Four identical pivots carry the two links of a robot's towing arm. Each needs a pin that a fitter can draw out on site without a press.

- Two steel cheeks, 4 mm thick and 84 mm over their outsides, have 16 mm reamed holes.
- Between them turns a sleeve 73 mm long. A dry PTFE-lined bronze bush, 16 mm bore and 16 mm long, sits in each end.
- Motion: up to 50° in all, slowly, many times a shift.
- Loads: 3,000 N across the pin, and 380 N m trying to tilt the sleeve when the trolley is pulled sideways.
- No grease, indoors, some damp from floor cleaning.
- Four pins a robot, 400 a year.

Dry bushes last only on a hard, smooth shaft, and there is some damp. That points to 420 stainless steel, turned, hardened and ground to 15.95 mm, which slides through the 16 mm holes by hand.

Tilting loads it most. 380 N m over cheeks 80 mm apart is 4.75 kN at each, and the direct load adds 1.5 kN. With 11.5 mm from the cheek's middle to the bush's, the bending is 72 N m, or about 180 MPa, which is low for hardened steel.

A 20 mm head, 2.5 mm thick, stops the pin on one side. At the other, a 12 mm groove takes an E-clip, so a screwdriver frees it. The groove starts 84.5 mm from the head, 0.5 mm beyond the cheeks, so that the clip goes on without force. The end is chamfered to lead into the bushes. The head has a shallow 8 mm dimple.

The model, in CadQuery:

```python
"""Link pin."""

import cadquery as cq

E_CLIP = {10: (8, 16, 1), 12: (9, 18.5, 1.1), 16: (12, 23, 1.3)}  # DIN 6799 by pin: groove, outside, thickness
PIN_PLAY, END_PLAY, LEAD_IN = 0.05, 1, 0.5
PIN_HEAD_STEP, PIN_HEAD_T, PIN_TAIL, PIN_DIMPLE = 2, 2.5, 2, (8, 2)
LINK_PIN_D = 16
CHANNEL_W = 84


def turned(points):
    """Revolves an outline of (radius, z) about z."""
    return cq.Workplane("XZ").polyline(points).close().revolve(360, (0, 0, 0), (0, 1, 0))


def pin_sizes(d, grip):
    """Where the clip's groove starts and ends, and the length under the head."""
    start = grip + END_PLAY / 2
    end = start + E_CLIP[d][2] + 0.05
    return start, end, end + PIN_TAIL


def headed_pin(d, grip):
    """A ground pin with a DIN 6799 groove; the head's underside is z = 0."""
    r, head, groove = (d - PIN_PLAY) / 2, d / 2 + PIN_HEAD_STEP, E_CLIP[d][0] / 2
    start, end, length = pin_sizes(d, grip)
    return turned([(0, -PIN_HEAD_T), (head - LEAD_IN, -PIN_HEAD_T), (head, LEAD_IN - PIN_HEAD_T), (head, 0), (r, 0), (r, start), (groove, start),
                   (groove, end), (r, end), (r, length - LEAD_IN), (r - LEAD_IN, length), (0, length)])


d, depth = PIN_DIMPLE
result = headed_pin(LINK_PIN_D, CHANNEL_W).faces("<Z").workplane(origin=(0, 0, -PIN_HEAD_T)).hole(d, depth)
```
